This servo motor shaft turns at 3,000 rpm and carries 68 Nm at peak, 1,026 N across the middle of its drive end and 205 N along it; 3,000 are made a year. Rearward from the motor's mounting face, the drive end reaches 50 mm forward, 24 mm j6, with an 8 by 7 mm key and an M8 centre; bearings with bores of 30 and 25 mm lie at 10 to 26 and 266 to 281 mm; the rotor core and its end rings, with a 36 mm bore and a 6 mm tab whose tip is 16.4 mm from the axis, fill 54 to 227 mm; an 8 mm spacer and a sensor rotor, 17 mm in bore with a 3 mm key, follow up to 315 mm. Core, rear bearing, spacer and sensor go on from the rear, the last three are clamped together endwise, all keys share one angle, and the tail may reach 340 mm.

C45 bar is turned, milled and ground between centres. At the drive keyway, the weakest section, 68 Nm gives 28 MPa in torsion and the side load 19 MPa in bending, about 52 MPa combined before notch effects.

A 39 mm collar stops the front bearing on one side and the rotor core on the other. Behind it, undercuts apart, the diameters only fall, from 36.06 to 32, 25.01 and 16.98 mm, so each piece slides freely until it reaches its seat. A circlip groove in front of the 30.01 mm seat holds the front bearing.

The core's keyway is 6.1 mm wide. Its floor lies 16.2 mm from the axis, just above the 32 mm neck, so the cutter runs out freely at the rear. The rear bearing's journal stops 0.5 mm short of the ring's face, so an M16 × 1.5 nut on the tail clamps the ring itself. The tail has a tapped M8 centre too.

The model, in build123d:

```python
"""Shaft."""

import math
from build123d import *

LEAD_IN = 0.5
TAP_DRILL = {3: 2.5, 4: 3.3, 6: 5, 8: 6.8}
DRILL_POINT = 140
STACK = 165
STACK_START = 58
STACK_END = STACK_START + STACK
TAB_W = 6
CORE_GROOVE_W = 6.1
CORE_GROOVE_ROOT = 16.2
CORE_BORE = 36
BALANCE_T = 4
FRONT_BEARING, FRONT_SEAT = (30, 62, 16, 9.5), 10  # 6206
REAR_BEARING, REAR_SEAT = (25, 52, 15, 7.9), 266  # 6205
FRONT_SEAT_END, REAR_SEAT_END = FRONT_SEAT + FRONT_BEARING[2], REAR_SEAT + REAR_BEARING[2]
SHAFT_CLIP = (28.6, 1.6, 1.5)
RESOLVER_L = 26
RESOLVER_START = 289
RESOLVER_BORE = 17
RESOLVER_KEY_W, RESOLVER_KEY_L, RESOLVER_KEYWAY_DEPTH, RESOLVER_KEY_AT = 3, 12, 1.8, 300  # DIN 6885 A
RESOLVER_END = RESOLVER_START + RESOLVER_L
END_D, END_L, SHAFT_CHAMFER = 24, 50, 1
KEY_W = 8
KEY_H = 7
KEY_L = 40
KEYWAY_DEPTH = 4
CENTRE_THREAD, CENTRE_DRILL, CENTRE_BORE, CENTRE_BORE_DEPTH, CENTRE_MOUTH = 19, 25, 8.4, 6, 12
BEARING_FIT, CORE_FIT, SLIP_FIT, KEY_FIT = 0.01, 0.06, 0.02, 0.03
SHAFT_COLLAR_D, NECK_D, RELIEF_W, RELIEF_DEPTH = 39, 32, 2, 0.25
NUT_D = 16
NUT_CHAMFER = 1.2
NUT_RELIEF_D = 13.7
NUT_RELIEF_W = 3
SHAFT_TAIL = 336
CORE_START, CORE_END = STACK_START - BALANCE_T, STACK_END + BALANCE_T + SHAFT_CHAMFER
CORE_GROOVE_START = CORE_START + LEAD_IN
JOURNAL_END, RESOLVER_SEAT_END = REAR_SEAT_END - 0.5, RESOLVER_END - 1


def corner(before, point, after):
    """Start, middle and end of the arc that rounds a corner (x, y, radius)."""
    at = Vector(*point[:2])
    a, b = ((Vector(*p[:2]) - at).normalized() for p in (before, after))
    half, radius = math.radians(a.get_angle(b) / 2), point[2]
    return [at + a * (radius / math.tan(half)), at + (a + b).normalized() * (radius / math.sin(half) - radius), at + b * (radius / math.tan(half))]


def outline(points, plane=Plane.XY):
    """A polygon; a third number rounds that corner."""
    runs = [corner(points[k - 1], p, points[(k + 1) % len(points)]) if len(p) > 2 else [Vector(*p)] for k, p in enumerate(points)]
    edges = []
    for k, run in enumerate(runs):
        if (run[0] - runs[k - 1][-1]).length > 1e-6:
            edges.append(Edge.make_line(runs[k - 1][-1], run[0]))
        if len(run) > 1:
            edges.append(Edge.make_three_point_arc(*run))
    face = Face(Wire(edges))
    return plane * (face if face.normal_at().Z > 0 else -face)


def section(points):
    """Half a section (radius, z) of something round."""
    return outline(points, Plane.XZ)


def point_length(diameter, angle=DRILL_POINT):
    return diameter / 2 / math.tan(math.radians(angle / 2))


def blind_hole(diameter, depth, thread=None, thread_depth=0):
    """A drilled hole along +z with its point, tapped if a thread is given."""
    mouth = [(thread / 2, 0), (thread / 2, thread_depth), (diameter / 2, thread_depth)] if thread else [(diameter / 2, 0)]
    with BuildPart() as hole:
        revolve(section([(0, 0), *mouth, (diameter / 2, depth), (0, depth + point_length(diameter))]))
    return hole.part


def tapped(thread, thread_depth, depth):
    return blind_hole(TAP_DRILL[thread], depth, thread, thread_depth)


def facing_front(x, y, z):
    return Location((x, y, z), (180, 0, 0))


def relief(diameter, shoulder, way):
    """Radius and z, in order of rising z, of the undercut beside a shoulder; way: the side on which it lies."""
    r, root, edge = diameter / 2, diameter / 2 - RELIEF_DEPTH, shoulder + way * RELIEF_W
    return [(root, shoulder), (root, edge), (r, edge)][::way]


KEYWAYS = {"drive": (END_D / 2 - KEYWAY_DEPTH, -END_L / 2, KEY_L, KEY_W - KEY_FIT),  # P9
           "core": (CORE_GROOVE_ROOT, (CORE_GROOVE_START + CORE_END + TAB_W) / 2, CORE_END + TAB_W - CORE_GROOVE_START, CORE_GROOVE_W),
           "resolver": (RESOLVER_BORE / 2 - RESOLVER_KEYWAY_DEPTH, RESOLVER_KEY_AT, RESOLVER_KEY_L, RESOLVER_KEY_W - KEY_FIT)}  # P9


def on_keyway(floor, middle):
    return Plane((0, floor, middle), x_dir=(0, 0, 1), z_dir=(0, 1, 0))


c, end_r, collar_r, core_r, neck_r = SHAFT_CHAMFER, END_D / 2, SHAFT_COLLAR_D / 2, (CORE_BORE + CORE_FIT) / 2, NECK_D / 2
front_r, rear_r, resolver_r = (FRONT_BEARING[0] + BEARING_FIT) / 2, (REAR_BEARING[0] + BEARING_FIT) / 2, (RESOLVER_BORE - SLIP_FIT) / 2
clip_r, clip_start, thread_start = SHAFT_CLIP[0] / 2, FRONT_SEAT - SHAFT_CLIP[1], RESOLVER_SEAT_END + NUT_RELIEF_W
profile = [(0, -END_L), (end_r - c, -END_L), (end_r, c - END_L), *relief(END_D, 0, -1), (front_r - c, 0), (front_r, c),
           (front_r, clip_start), (clip_r, clip_start), (clip_r, FRONT_SEAT), (front_r, FRONT_SEAT),
           *relief(2 * front_r, FRONT_SEAT_END, -1), (collar_r - LEAD_IN, FRONT_SEAT_END), (collar_r, FRONT_SEAT_END + LEAD_IN),
           (collar_r, CORE_START), (core_r, CORE_START), (core_r, CORE_END - c), (core_r - LEAD_IN, CORE_END), (neck_r, CORE_END),
           (neck_r, REAR_SEAT), *relief(2 * rear_r, REAR_SEAT, 1), (rear_r, JOURNAL_END - c), (rear_r - LEAD_IN, JOURNAL_END),
           *relief(2 * resolver_r, JOURNAL_END, 1), (resolver_r, RESOLVER_SEAT_END - c), (resolver_r - LEAD_IN, RESOLVER_SEAT_END),
           (NUT_RELIEF_D / 2, RESOLVER_SEAT_END), (NUT_RELIEF_D / 2, thread_start), (NUT_D / 2, thread_start),
           (NUT_D / 2, SHAFT_TAIL - NUT_CHAMFER), (NUT_D / 2 - NUT_CHAMFER, SHAFT_TAIL), (0, SHAFT_TAIL)]
with BuildPart() as shaft:
    revolve(section(profile))
    # a tapped 60 degree centre at each end; the tail's takes the mandrel that guides the rotor in
    for z, way in ((-END_L, 1), (SHAFT_TAIL, -1)):
        with Locations((0, 0, z) if way > 0 else facing_front(0, 0, z)):
            add(tapped(8, CENTRE_THREAD, CENTRE_DRILL), mode=Mode.SUBTRACT)
            add(blind_hole(CENTRE_BORE, CENTRE_BORE_DEPTH), mode=Mode.SUBTRACT)
        revolve(section([(0, z), (CENTRE_MOUTH / 2, z), (0, z + way * point_length(CENTRE_MOUTH, 60))]), mode=Mode.SUBTRACT)
    for floor, middle, length, width in KEYWAYS.values():
        with BuildSketch(on_keyway(floor, middle)):
            SlotOverall(length, width)
        extrude(amount=KEY_H, mode=Mode.SUBTRACT)

result = shaft.part
```
